- Covers the battery bay of a survey drone, keeps out rain, and comes off by hand at each battery change.
- It lies in a recess 202 x 240 mm with 20 mm corners. A ledge 9 mm wide runs round it; heights below are from that ledge.
- On the ledge is a foam strip, 4 mm wide and 5 high, to be squeezed to 3.1. That takes about 24 N at each of two catches.
- The catches swing in sideways and press down on the hatch's long centre line, 5 mm inside the recess's front and rear edges. The undersides of their noses are 25 mm up in front and 21 at the rear.
- Battery loops reach 16 mm up. Below the ledge, a strip 9 mm wide is free at each end of the opening.
- Weight matters. 40 a year.

Two catches must press a whole ring of foam, so the hatch has to be stiff between them while staying light. I arch it across and keep the skin at 1.2 mm, in sintered PA12, with a 2.2 mm flange bearing on the foam. It is printed on edge, so that the crown shows no steps.

The catches load only the ends. Under each end a 1 mm web reaches 16 mm below the flange, into the opening, and spreads the load toward the long sides.

Under each catch is a 7 mm pad with a flank that rises 3 mm in 9, or 18°. The nose rides up it and draws the hatch down the 1.9 mm that the foam needs. A gap of 0.6 mm all round lets the hatch drop in freely.

The middle of each long side is squeezed least, and nylon creeps when warm. The seal there is to be tested.

CAD program (FreeCAD, mm):

```python
"""Hatch. The ledge is at z = 29 and the recess's middle at x = 0, y = 14; the front is toward -y."""

import math
import FreeCAD as App
import Part
from FreeCAD import Vector

PLAY = 0.3  # between printed pieces
HATCH_W, HATCH_L, HATCH_R, HATCH_Y = 202, 240, 20, 14
HATCH_SEAT = 29
LEDGE = 9
HATCH_WALL, HATCH_EDGE = 1.2, 3
HATCH_FLANGE = 2.2  # bears on the gasket
HATCH_WEB, HATCH_WEB_T = (156, 40, 16), 1  # under each end, it carries the catch's load out to the long sides: wide at the flange, at its lower edge, deep
HATCH_ROWS = [(-108, 45, 50, 25), (-60, 50, 58, 39), (15, 52, 63, 56), (80, 49, 58, 62), (136, 41, 44, 64)]  # y, height at the edge and at the crown, half width of the raised panel
PANEL_STEP, PANEL_BLEND = 1.5, 0.07
GASKET_SET = 3.1
CATCHES = [(-115, 54, 90), (143, 50, -90)]  # y, height of the nose's underside, way it points
CATCH_HUB = 7
CATCH_REACH = 16
PAD_D, PAD_RAMP = 7, (9, 3)  # under each nose; its flank rises at 18 degrees, so that the catch draws the hatch down
SIDES = (1, -1)  # right, left
CATCH_PLACES = [App.Placement(Vector(0, y, z - CATCH_HUB), App.Rotation(Vector(0, 0, 1), way)) for y, z, way in CATCHES]


def hatch_outline(inset, z, height):
    width, length = HATCH_W - 2 * inset, HATCH_L - 2 * inset
    block = Part.makeBox(width, length, height, Vector(-width / 2, HATCH_Y - length / 2, z))
    corners = [e for e in block.Edges if e.BoundBox.ZLength > height / 2]
    return block.makeFillet(HATCH_R - inset, corners)


def hatch_dome(drop):
    """Arched across, with a raised middle panel that widens toward the rear."""
    half, count, sections = HATCH_W / 2 + 2, 12, []
    for y, edge, crown, panel in HATCH_ROWS:
        points = []
        for t in (k / count for k in range(-count, count + 1)):  # the panel's shoulder lies at t = 1/2
            x, step = half * t + (panel - half / 2) * math.sin(math.pi * t), (1 + math.tanh((abs(t) - 0.5) / PANEL_BLEND)) / 2
            points.append(Vector(x, y, crown - drop - (crown - edge - PANEL_STEP) * (x / half) ** 2 - PANEL_STEP * step))
        arch = Part.BSplineCurve()
        arch.interpolate(Points=points, Parameters=[float(k) for k in range(len(points))])
        sides = Part.makePolygon([points[-1], Vector(half, y, 0), Vector(-half, y, 0), points[0]])
        sections.append(Part.Wire([arch.toShape(), *sides.Edges]))
    return Part.makeLoft(sections, True, False, False, 8)


def round_top(shape, radius):
    top = max(shape.Faces, key=lambda f: f.CenterOfMass.z)
    return shape.makeFillet(radius, top.Edges)


foot, gap = HATCH_SEAT + GASKET_SET, 2 * PLAY
(wide, narrow, deep), web_y = HATCH_WEB, HATCH_L / 2 - LEDGE - 1 - HATCH_WEB_T  # the webs dip into the opening

room = hatch_outline(gap + HATCH_WALL, foot + HATCH_FLANGE, 40).common(hatch_dome(HATCH_WALL))
room = round_top(room, HATCH_EDGE - 1)
opening = hatch_outline(LEDGE - 1, foot - 1, HATCH_FLANGE + 2)  # inside the flange that bears on the gasket
opening = opening.common(Part.makeBox(HATCH_W, 2 * web_y, HATCH_FLANGE + 2, Vector(-HATCH_W / 2, HATCH_Y - web_y, foot - 1)))
room = room.fuse(opening).removeSplitter()

# under the catches
pad = Part.makeCone(PAD_D / 2 + PAD_RAMP[0], PAD_D / 2, PAD_RAMP[1], Vector(0, 0, -PAD_RAMP[1]))
pad = pad.fuse(Part.makeCylinder(PAD_D / 2 + PAD_RAMP[0], 2 * HATCH_EDGE, Vector(0, 0, -PAD_RAMP[1] - 2 * HATCH_EDGE)))
nose = App.Placement(Vector(CATCH_REACH - 2, 0, CATCH_HUB), App.Rotation())
pad_limit = hatch_outline(gap + PLAY, foot, 40)
pads = [pad.transformed((place * nose).toMatrix()).common(pad_limit) for place in CATCH_PLACES]

hatch = hatch_outline(gap, foot, 40).common(hatch_dome(0))
hatch = round_top(hatch, HATCH_EDGE)
hatch = hatch.fuse(pads).removeSplitter()
hatch = hatch.cut(room)
webs = []
for end in SIDES:
    y = HATCH_Y + end * (web_y + HATCH_WEB_T / 2) - HATCH_WEB_T / 2
    profile = Part.makePolygon([
        Vector(-wide / 2, y, foot),
        Vector(-narrow / 2, y, foot - deep),
        Vector(narrow / 2, y, foot - deep),
        Vector(wide / 2, y, foot),
        Vector(-wide / 2, y, foot),
    ])
    webs.append(Part.Face(profile).extrude(Vector(0, HATCH_WEB_T, 0)))
hatch = hatch.fuse(webs).removeSplitter()

result = hatch
Part.show(result)
```
